To hold a robot joint when its power fails, a small solenoid lets go of a part that drops 2.5 mm into the path of a four-armed star on the motor shaft and takes up to 800 N sideways. Heights count from the floor it drops toward: a dry bush of 5 mm bore reaches from 5 mm below to 1 mm above, the star's arms sweep from 1.5 to 3 mm with tips 3 mm short of the bush's axis, and a 1 mm cross pin in the solenoid's 2.8 mm fork stands at 8.5 mm when lifted. A spring 5.8 mm across in 0.3 mm wire pushes down from the solenoid's nose at 11.5 mm; six joints an arm make 18,000 a year, in a dry, closed housing.

The shank must stay in its bush yet never touch the arms, so a wider collar does the catching. At 10 mm across it overlaps the tips by 2 mm. Lifted, it clears the arms by 0.5 mm above, and the shank clears the tips by the same. Being round, it works however it has turned.

The 4.95 mm shank is 6 mm long: it fills the bush when dropped and keeps 3.5 mm in it when lifted. The arms push 1.25 mm above the bush, so the shank bends at its mouth with 800 × 1.25 / 11.9 = 84 MPa, and somewhat more just inside. The blows call for hardened 42CrMo4, and the bush for a ground shank.

The collar stops on the bush and carries the spring. Above it a 2.4 mm stem fits the fork. Its cross hole is 1.4 mm for a 1 mm pin, so the part hangs loose and the bush alone guides it. All of it is turned from bar, then cross drilled.

CAD program (FreeCAD, mm):

```python
"""Brake pin."""

import FreeCAD as App
import Part
from FreeCAD import Vector

BUSH_BORE = 5
BUSH_L = 6
PIN_STROKE = 2.5
PIN_COLLAR = 2.5
COLLAR_R = 5
PIN_BUSH = (1 - BUSH_L, 1)

COLLAR_Z, COLLAR_TOP = PIN_BUSH[1] + PIN_STROKE, PIN_BUSH[1] + PIN_STROKE + PIN_COLLAR
PIN_R = BUSH_BORE / 2 - 0.025
LINK_Z = 8.5
LINK_PLAY = 0.2
EYE_R = 1.2
PIN_END = PIN_BUSH[0] + PIN_STROKE
EYE_TOP = LINK_Z + 1.5
CHAMFER = 0.3
PIN_PROFILE = [(0, PIN_END), (PIN_R - CHAMFER, PIN_END), (PIN_R, PIN_END + CHAMFER), (PIN_R, COLLAR_Z), (COLLAR_R, COLLAR_Z), (COLLAR_R, COLLAR_TOP), (EYE_R, COLLAR_TOP),
               (EYE_R, EYE_TOP - CHAMFER), (EYE_R - CHAMFER, EYE_TOP), (0, EYE_TOP)]

points = [Vector(x, 0, z) for x, z in PIN_PROFILE]
profile = Part.Face(Part.makePolygon(points + points[:1]))
pin = profile.revolve(Vector(0, 0, 0), Vector(0, 0, 1), 360)

# The eye goes right through, with play for the link
eye = Part.makeCylinder(0.5 + LINK_PLAY, 2 * EYE_R + 2, Vector(EYE_R + 1, 0, LINK_Z - LINK_PLAY), Vector(-1, 0, 0))

result = pin.cut(eye)
Part.show(result)
```
